The metering roller of a granule spreader is pulled out sideways for cleaning. Design the end cover that closes its housing and carries the free end of its shaft.

Distances run along the axis from the roller's middle. The roller ends at 25 mm. The housing has a bore of 52 mm and ends in a flat face at 33, 76 mm across. In that face are three M4 threads on a 64 mm circle, at 170°, 260° and 350°, counted from the rear upward. At 20° the slot of the roller's brush breaks the face, from the bore out to 44.2 mm from the axis. The brush's back fills the outer part of the slot, with a gap of 0.2 mm all round and at each end. The shaft has a 9.98 mm journal from 27 to 33 for a sealed 6800 bearing (10 x 19 x 5). The bearing must come away with the cover and leave the shaft behind.

A jammed lump can push on the shaft with 160 N. Fertiliser dust must not get out or in. 20 a year.

All but the flange's outline is round about one axis, and the bearing seat must run true to the spigot, so it is turned in aluminium from 100 mm bar. The outline is then milled, and the cover is anodised with the seat masked.

The spigot is 51.6 mm across, 0.4 under the bore, and reaches in to 26 mm, 1 short of the roller. The bearing is pressed into a seat of 18.99 mm against a shoulder at 32. Being tighter there than on the shaft, it comes off with the cover.

Behind the shoulder a 15 mm recess runs to 34, which keeps 1 mm between its floor and the shaft's end. From there the cover is solid to 39, so no dust passes along the shaft. The 160 N on a 19 x 5 mm seat is under 2 MPa.

The flange is 76 mm across, like the housing, and 6 thick, with three 4.5 mm holes. Left round, it would reach 38 mm from the axis and leave the outer 6.2 mm of the brush's slot bare, and dust would pass there, through the 0.2 mm gap round the brush's back. So an ear at 20° reaches out to 47.5 mm. It is 23 wide, like the housing's wall round the slot, and with its edge broken it lies on 2.9 mm of that wall. A round flange of 95 mm would cover the slot too, but would run into the gate's frame, 39 mm above the axis. With the cover off, a worn brush still slides out.

The slot's other end opens at the motor's cover, which is round and 76 mm across as well. The same ear is asked of that cover's designer. Until it is there, dust can pass at that end, so the bare end of the slot must be covered from outside with silicone sealant, right up to that cover's rim. The sealant is cut away when the brush is changed, and then renewed.

The model, in FreeCAD:

```python
"""Bearing cap."""

import math

import FreeCAD as App
import Part
from FreeCAD import Vector

EDGE = 0.4  # lead-in on turned edges
CLEAR = {3: 3.4, 4: 4.5, 5: 5.5}
FEED_D = 76
FEED_HALF = 33
FEED_BORE = 52
FEED_PCD = 64
FEED_SCREW_ANGLES = (170, 260, 350)
BRUSH_ANGLE = 20
BRUSH_EAR = (47.5, 23, 3)  # covers the brush's slot: its reach from the axis, its width and its corners' radius
CAP_BAR = 100  # the flange's outline is milled from the full bar
BEARING_CAP = ((26, FEED_BORE - 0.4, FEED_HALF, CAP_BAR, 39), (26, 18.99, 32, 15, 34, 0, 39))


def ring_of(pcd, count=4, start=45, at=(0, 0)):
    """Points on a bolt circle."""
    turns = [math.radians(start + 360 * k / count) for k in range(count)]
    return [(at[0] + pcd / 2 * math.cos(a), at[1] + pcd / 2 * math.sin(a)) for a in turns]


def contour(sizes, way, edge=EDGE):
    """(r, z) along a stepped diameter, its exposed corners broken; way is 1 outside and -1 in a bore."""
    zs, rs, points = sizes[::2], [d / 2 for d in sizes[1::2]], []
    for k, r in enumerate(rs):
        ends = []
        for z, inward, near in ((zs[k], 1, k - 1), (zs[k + 1], -1, k + 1)):
            step = way * (r - rs[near]) if 0 <= near < len(rs) else 1
            across, along = (step, 2 * edge) if step < 2 * edge else (edge, edge)  # a low step becomes a lead-in cone
            ends.append([(r - way * across, z), (r, z + inward * along)][::inward] if r and edge and step > 0 else [(r, z)])
        points += ends[0] + ends[1]
    return [p for p, q in zip(points, [None] + points) if not q or math.dist(p, q) > 1e-6]


def half_section(piece, edge=EDGE):
    """The face that a turned piece is revolved from."""
    outside, inside = piece
    bore = contour(inside or (outside[0], 0, outside[-1]), -1, edge)
    points = [Vector(r, 0, z) for r, z in contour(outside, 1, edge) + bore[::-1]]
    return Part.Face(Part.makePolygon(points + points[:1]))


def drilled(d, points, start, end):
    """Plain holes along z, to be subtracted."""
    return [Part.makeCylinder(d / 2, abs(end - start), Vector(*p, min(start, end))) for p in points]


def feed_screws():
    return [ring_of(FEED_PCD, 1, angle)[0] for angle in FEED_SCREW_ANGLES]


def cap_outline(height):
    """The flange, round like the housing, with the brush's ear on +x."""
    reach, wide, corner = BRUSH_EAR
    ear = Part.makeBox(reach, wide, height, Vector(0, -wide / 2, 0))
    outline = Part.makeCylinder(FEED_D / 2, height).fuse(ear).removeSplitter()
    return outline.makeFillet(corner, [e for e in outline.Edges if e.BoundBox.ZLength > height / 2])


part = half_section(BEARING_CAP).revolve(Vector(0, 0, 0), Vector(0, 0, 1), 360)
part = part.common(cap_outline(FEED_D).rotated(Vector(0, 0, 0), Vector(0, 0, 1), BRUSH_ANGLE))

# the flange's rims, above and below
rims = []
for e in part.Edges:
    first, last = e.Vertexes[0], e.Vertexes[-1]
    if abs(first.Z - last.Z) < 1e-6 and math.hypot(first.X, first.Y) > FEED_BORE / 2:
        rims.append(e)
part = part.makeChamfer(EDGE, rims)

part = part.cut(drilled(CLEAR[4], feed_screws(), FEED_HALF, BEARING_CAP[0][-1]))

result = part
Part.show(result)
```
